Datum is the ankle's centre: x sideways, y back, z up. This part stands on the foot and takes the ankle's roll axis, which is y.

- Foot plate: top at z −36, four M5 screws from below at x ±6, y −25 and +42.
- Ankle cross: ends at y ±20. Its two pins turn in needle cups, 16 mm outside and 10 long, with inner ends at y ±21. The pins go in from outside and have 17 mm heads.
- A 12 mm shaft lies along x at y 41, z 18, and sticks out both sides to the actuating rods, 44 mm off the middle. Each rod pushes or pulls up to 1.5 kN, also in opposite senses.
- The shin's fork straddles the cross. Its slot is 34 mm wide and reaches 36 mm from the datum.

The foot tilts 70 degrees toes up, 30 down and 25 sideways. The cross presses down with 3.5 kN. 200 a year.

Toes up, the front lug swings into the fork's slot. That rules the shape: the body is 24 mm wide in a 34 mm slot, and the lug's far corner, 31 ahead and 12 up, sweeps at 33 mm, inside the 36. The lug's top is rounded about the roll axis, so rolling barely changes its outline.

I mill it from 7075, with the profile cut from the side. Both bearing seats are bored in line at 15.96 mm for a press fit. Behind the rear seat a 19 mm bore lets the pin and its head in. Each seat has a 0.5 mm chamfer at its outer mouth, the rear one cut through the 19 mm bore: at a sharp mouth the hard cup can tilt and shave the bore as it is pressed in.

The rear lug rises to carry the shaft in a reamed 12 mm hole. With the rods opposed, the couple is 2 × 1.5 kN × 44 mm = 132 N m. Over 24 mm of hole it presses with about 115 MPa at the ends, which 7075 bears. An 8 mm base joins the lugs, and the M5 threads, 11 mm deep, run up into them.

CAD program (CadQuery, mm):

```python
"""Foot clevis."""

import cadquery as cq

PITCH = {2: 0.4, 2.5: 0.45, 3: 0.5, 4: 0.7, 5: 0.8, 6: 1, 8: 1.25}
CORE = {2: 1.6, 2.5: 2.05, 3: 2.5, 4: 3.3, 5: 4.2, 6: 5, 8: 6.8}
LEAD_IN = 0.5  # chamfer at the mouth from which a hole is located or bored
TIGHT = 0.04  # interference of a pressed pin or needle cup
FOOT_TOP = -36
CLEVIS_W, LUG = 24, (21, 31)
CLEVIS_SCREWS = [(x, y) for x in (-6, 6) for y in (-25, 42)]
ANKLE_NEEDLE = (12, 16, 10)
ANKLE_LEVER = (41, 18)  # rod shaft behind and above the ankle
ROD_SHAFT_D = 12

(near, far), (back, up) = LUG, ANKLE_LEVER

clevis = (
    cq.Workplane("YZ")
    .polyline([(-far, FOOT_TOP), (back + 9, FOOT_TOP), (back + 9, up + 9), (back - 5, up + 9), (near, 12), (near, -28), (-near, -28),
               (-near, 12), (-far, 12)])
    .close()
    .extrude(CLEVIS_W / 2, both=True)
)
clevis = clevis.edges(cq.selectors.NearestToPointSelector((0, back + 9, up + 9))).fillet(8)
clevis = clevis.edges(cq.selectors.NearestToPointSelector((0, back - 5, up + 9))).fillet(6)
clevis = clevis.edges(cq.selectors.BoxSelector((-1, -near - 1, -29), (1, near + 1, -27))).fillet(5.5)

# the front lug is rounded
clevis = clevis.edges(cq.selectors.BoxSelector((-13, -far + 1, 11), (13, -near - 1, 13))).fillet(11.5)

# bored in line; each seat has its lead-in where the cup enters
seat_d = ANKLE_NEEDLE[1] - TIGHT
for plane, y in (("ZX", far), ("XZ", -far)):
    clevis = (
        clevis.copyWorkplane(cq.Workplane(plane, origin=(0, y, 0)))
        .cskHole(seat_d, seat_d + 2 * LEAD_IN, 90, depth=far - near)
    )
clevis = clevis.copyWorkplane(cq.Workplane("ZX", origin=(0, back + 9, 0))).hole(19, back + 9 - far)
clevis = clevis.copyWorkplane(cq.Workplane("YZ", origin=(CLEVIS_W / 2, back, up))).hole(ROD_SHAFT_D, CLEVIS_W)

# tapped holes, each with its core drilled two pitches deeper
screws = cq.Workplane("XY", origin=(0, 0, FOOT_TOP)).pushPoints(CLEVIS_SCREWS)
clevis = clevis.cut(screws.circle(CORE[5] / 2).extrude(11 + 2 * PITCH[5]))
screws = cq.Workplane("XY", origin=(0, 0, FOOT_TOP)).pushPoints(CLEVIS_SCREWS)
clevis = clevis.cut(screws.circle(5 / 2).extrude(11))

result = clevis
```
